- Ties together the undersides of two parallel frame beams on a drone, behind its cabin.
- The beams' undersides are level and 20 mm wide, with their middles 107 mm either side of the aircraft's centre line. Each has one M4 thread in its middle.
- In a hard touchdown the legs, which stand outboard, twist the beams and pull their undersides apart with up to 1.3 kN.
- A battery stands 22 mm behind the line through the two threads.
- Outdoors, wet and muddy.
- 1,500 a year.

The load is a straight pull between two screws, so a flat bar is enough; a tube or channel would add stiffness that nothing uses.

Bar of 20 x 4 mm in 6061-T6 keeps (20 - 4.5) x 4 = 62 mm² beside each hole. At 1.3 kN that is 21 MPa. The width matches the beams' faces and leaves 12 mm to the battery.

Its length of 234 mm brings the ends flush with the beams' outer faces, so nothing sticks out to catch a hand or a cable.

The 4.5 mm clearance holes at ±107 mm take up small differences in the beams' spacing. Stock bar only has to be sawn, drilled twice and anodised, with no tool of its own.

The model, in build123d:

```python
"""Cross beam."""

import math
from collections import namedtuple
from build123d import *

DOWN = (0, 0, -1)
SIDES = (1, -1)
CUT = Mode.SUBTRACT
CLEAR = {3: 3.4, 4: 4.5, 5: 5.5, 6: 6.6}  # ISO 273 clearance holes
DRAFT = 1
Drilling = namedtuple("Drilling", "at along d depth tapped", defaults=[False])


def pair(x, y):
    return [(s * x, y) for s in SIDES]


LONGERON_X = 107
LONGERON_W = 20
BEAM_W = 20
BEAM_T = 4
HIP_X = LONGERON_X + LONGERON_W / 2


def lean(height, draft=DRAFT):
    return abs(height) * math.tan(math.radians(draft))


def rod(at, along, d, length, draft):
    """A cylinder from a point along a direction; with draft it narrows as it goes."""
    plane = Plane(Vector(at), z_dir=Vector(along))
    return Solid.make_cone(d / 2, d / 2 - lean(length, draft), length, plane) if draft else Solid.make_cylinder(d / 2, length, plane)


def drilled(holes):
    add([rod(*hole[:4], 0) for hole in holes], mode=CUT)


BEAM_HOLES = [Drilling((x, y, BEAM_T / 2), DOWN, CLEAR[4], BEAM_T) for x, y in pair(LONGERON_X, 0)]

with BuildPart() as beam:
    Box(2 * HIP_X, BEAM_W, BEAM_T)
    drilled(BEAM_HOLES)

result = beam.part
```
